The lifting deck needs a target that tells two fixed proximity switches when it nears either end of its 150 mm stroke. One per cart, 40 a year.

Datum: the lower switch's axis, with the deck down. The upper switch is 164 straight above. Both point toward the flat face of a cross plate under the deck, which carries the target; that plate's lower edge is 154 up. The switch faces are 25.5 from the plate. They sense steel at up to 10 mm and are 18 in diameter. The gap to the target should be 5.5, as the deck can swing 4 mm closer.

Each switch must trip 5 mm before its end of the stroke, and neither may see anything else of the target in between. A lengthwise bar crosses 60 to the right, with its underside 264 up; stay 30 below it. Fitters reach past the target.

The trip points fix the height of the sensed part. Its lower edge must be 5 below the lower axis with the deck down. Its upper edge must be 5 above the upper one with the deck up: 164 + 5 - 150 = 19. So it is 24 high.

It hangs far below the plate, so it needs a stem, and a stem in front of the upper switch would trip it all the time. I set the stem 60 to the side, which makes an L. The foot is 100 long and reaches 11 past the switch's far edge. The stem is 40 wide and starts 31 from the switch's edge.

The thickness, 20, gives the 5.5 gap and keeps the cross plate itself 25.5 away, well out of range.

The stem laps the plate by 70 for its weld and ends 40 under the lengthwise bar. It is laser cut from S235, with an 8 radius in the inside corner, and tumbled to take off sharp edges.

The part in CadQuery (millimetres):

```python
"""Switch flag. The foot's lower edge trips the lower switch, its upper edge the upper one.

x is to the right, y up, and z runs from the cross plate toward the switches. The origin lies in the plane of the plate's face,
60 right of the switches' axes and 5 below the lower one with the deck down.
FLAG_Z and BAND_Z, the lengthwise bar's underside, are heights above the floor.
"""

import cadquery as cq

RAIL_H = 134
CLEARANCE = 50  # from the rail's top up to the cart's side plates
SKIRT_H = 342
SEAM = 8
SKIRT_Z = RAIL_H + CLEARANCE
BAND_Z = SKIRT_Z + SKIRT_H + SEAM
FLAG_T, FLAG_W, FLAG_FOOT, FLAG_H, FLAG_Z = 20, 40, 100, 24, 265  # thick, so that the switches don't see the cross plate behind it

FLAG_TOP = BAND_Z - 40

w, top = FLAG_W / 2, FLAG_TOP - FLAG_Z
result = (
    cq.Workplane("XY")
    .polyline([(w, 0), (w, top), (-w, top), (-w, FLAG_H), (w - FLAG_FOOT, FLAG_H), (w - FLAG_FOOT, 0)])
    .close()
    .extrude(FLAG_T)
    .edges(cq.selectors.NearestToPointSelector((-w, FLAG_H, FLAG_T / 2)))
    .fillet(8)
)
```
